The upper case half of a two-stick toy remote is held in a child's hands and gets dropped. With the origin on the case seam and x toward the upper edge, it meets a lower half 120 × 141 mm in outline, joined by 2.2 × 6.5 mm screws from below at (−38, ±48) and (44, ±30). At each screw the lower half has a socket in the seam, 1.4 mm deep and 4.65 mm across at its floor, and the screw's head seats 3 mm below the seam. Sticks pivot at (16, ±42), z 6.7, and tilt 25° in two directions at once; each has a dome of 13 mm radius about its pivot, ending 2.2 mm above it, which should close the opening when the stick is upright. A 15 mm round key moves up and down at (24.75, 0). Trim pieces are located by 1.3 mm pins: two rings, 19 mm either side of each stick axis along x, and a bezel at (−20, 8.55) and (5, −8.55). A sounder below the middle must be heard. 100,000 are made a year.

A shell with this many openings, all facing up, suits a two-plate mould. ABS with 1.6 mm walls takes drops and holds thread-forming screws.

The face is flat at z 14. Round each stick it sinks 2.4 mm in a cone, from 34 mm across to 25.6 mm. The lip of the cone ends about 0.3 mm from the dome, so the upright dome closes the hole and never rubs. At full tilt its rim rises past the lip, and a gap opens on the far side.

Four bosses run down from the face and end 1.4 mm below the seam. There they enter the lower half and line up the case before the screws bite.

The key's hole is 15.4 mm across, 0.2 mm clear all round. Eleven slots of 5 × 1.5 mm let the sounder out. The trim pins get 1.4 mm holes right through the face, which need no side action in the mould.

CAD program (build123d, mm):

```python
"""Remote top."""

import math
from functools import cache
from itertools import accumulate
from build123d import *

def polar(radius, angle, x=0, y=0):
    return x + radius * math.cos(math.radians(angle)), y + radius * math.sin(math.radians(angle))


DRAFT = 1.5
BOSS_DRAFT = 0.7
SLIDE_DRAFT = 0.55
REMOTE_SEAM, REMOTE_DECK, REMOTE_WALL = 21, 14, 1.6
REMOTE_RIM = [(-59.5, 0, 17), (-59, 20, 17), (-57.3, 38, 16), (-51, 55, 14), (-38, 66, 12), (-20, 70, 9),
              (0, 70.7, 7.2), (22, 70, 6.6), (41, 66, 7), (53, 57, 8), (58, 40, 10), (60, 20, 11), (60.5, 0, 11)]
REMOTE_BELLY_REACH = 15
STICK_X = 16
STICK_Y = 42
RING_BORE = 34
RING_PINS = 19
DOME_R = 13
BEZEL_W = 18.5
BEZEL_BAR = 1.4
KEY_X = 24.75
POWER_KEY_D = 15
BEZEL_PINS = [(-20, (BEZEL_W - BEZEL_BAR) / 2), (5, (BEZEL_BAR - BEZEL_W) / 2)]
GRILLE = [(x, y) for y in (-4.6, 4.6) for x in (-23, -11.5, 0, 11.5)] + [(x, 0) for x in (-17.2, -5.8, 5.8)]
REMOTE_SCREWS = [(x, s * y) for x, y in ((-38, 48), (44, 30)) for s in (1, -1)]
REMOTE_PILOT = 1.75
REMOTE_BOSS = 4.4
REMOTE_SPIGOT = 1.4


def lean(length, angle=BOSS_DRAFT):
    return abs(length) * math.tan(math.radians(angle))


def both_sides(half, across="y"):
    """The whole outline from its half, which starts and ends on the line of symmetry."""
    flip = (lambda p: (p[0], -p[1])) if across == "y" else (lambda p: (-p[0], p[1]))
    return half + [(*flip(p), flip(p[2]) if isinstance(p[2], tuple) else p[2]) for p in half[-2:0:-1]]


def hull(outline, height, wall=0.0, side=1, full=2.4, slope=(0, 0)):
    """A smooth half body on a clockwise rim at z = 0, above it or (side -1) below. Its sides lean in by the draft and round over into a flat top,
    which may slope. full: 2 gives an elliptic section, 4 a nearly square one; it may be a list, one for each point. With wall: the room inside."""
    rim = [Vector(x, y) for x, y, _ in outline]
    steps = [b - a for a, b in zip(rim, rim[1:] + rim[:1])]
    along = [(a / a.length ** 2 + b / b.length ** 2).normalized() for a, b in zip(steps[-1:] + steps, steps)]
    inward = [Vector(t.Y, -t.X) for t in along]
    crown = [Vector(*c) if isinstance(c, tuple) else p + n * c for p, n, (_, _, c) in zip(rim, inward, outline)]
    spacing, levels = [0, *accumulate(s.length for s in steps)], []
    powers = full if isinstance(full, list) else [full] * len(rim)
    for angle in range(0, 91, 10):
        (cos, sin), least, points = polar(1, angle), min(powers), []
        up = min(sin / (abs(cos) ** least + sin ** least) ** (1 / least), 1)
        for p, n, c, power in zip(rim, inward, crown, powers):
            q = c + (p + n * (wall + lean(height * up, DRAFT)) - c) * (1 - up ** power) ** (1 / power)
            points.append(Vector(q.X, q.Y, side * (height - wall + slope[0] * q.X + slope[1] * q.Y) * up))
        levels.append(Wire([Edge.make_spline(points, periodic=True, parameters=spacing)]))
    return Solid.make_loft(levels)


def post(d, root, tip, draft=BOSS_DRAFT):
    """A round boss or pin, d across at its tip and drafted toward its root."""
    return Solid.make_cone(d / 2 + lean(tip - root, draft), d / 2, abs(tip - root), Plane((0, 0, root), (1, 0, 0), (0, 0, tip - root)))


def pilot(d, mouth, end):
    """The cored hole for a thread-forming screw, d across where the thread grips."""
    return post(d - 2 * lean(abs(end - mouth) - 2.5, SLIDE_DRAFT), mouth, end, SLIDE_DRAFT)


def turned(profile, angle=360):
    """A solid of revolution about z from its (radius, z) corners; a sector lies evenly about +x."""
    return Solid.revolve(Face(Wire.make_polygon([(*polar(r, -angle / 2), z) for r, z in profile])), angle, Axis.Z)


STICKS = [(STICK_X, s * STICK_Y) for s in (1, -1)]


@cache
def remote_skin(side, wall=0.0):
    if side > 0:
        return hull(both_sides(REMOTE_RIM), REMOTE_DECK, wall, 1, 2.6)
    return hull(both_sides([(x, y, REMOTE_BELLY_REACH) for x, y, _ in REMOTE_RIM]), REMOTE_SEAM, wall, -1, 2.8)


under, mouth = REMOTE_DECK - REMOTE_WALL, DOME_R - 0.2
with BuildPart() as top:
    add(remote_skin(1))
    add(remote_skin(1, REMOTE_WALL), mode=Mode.SUBTRACT)
    with Locations(*STICKS):  # a shallow dish round each stick
        add(turned([(mouth, under - 2.4), (mouth + 0.6, under - 2.4), (RING_BORE / 2 + 0.9, under + 0.2), (mouth, under + 0.2)]))
        add(turned([(0, 0), (mouth + 0.5, 0), (mouth, REMOTE_DECK - 2.4), (RING_BORE / 2, REMOTE_DECK), (0, REMOTE_DECK)]), mode=Mode.SUBTRACT)
    with Locations(*REMOTE_SCREWS):
        add(post(REMOTE_BOSS, under + 0.4, -REMOTE_SPIGOT))
        add(pilot(REMOTE_PILOT, -REMOTE_SPIGOT, under - 0.3), mode=Mode.SUBTRACT)
    with BuildSketch(Plane.XY.offset(under - 0.5)):
        with Locations(*GRILLE):
            SlotOverall(5, 1.5)
        with Locations((KEY_X, 0)):
            Circle(POWER_KEY_D / 2 + 0.2)
        with Locations(*BEZEL_PINS, *[(x + s * RING_PINS, y) for x, y in STICKS for s in (1, -1)]):
            Circle(0.7)
    extrude(amount=REMOTE_WALL + 1, mode=Mode.SUBTRACT)

result = top.part
```
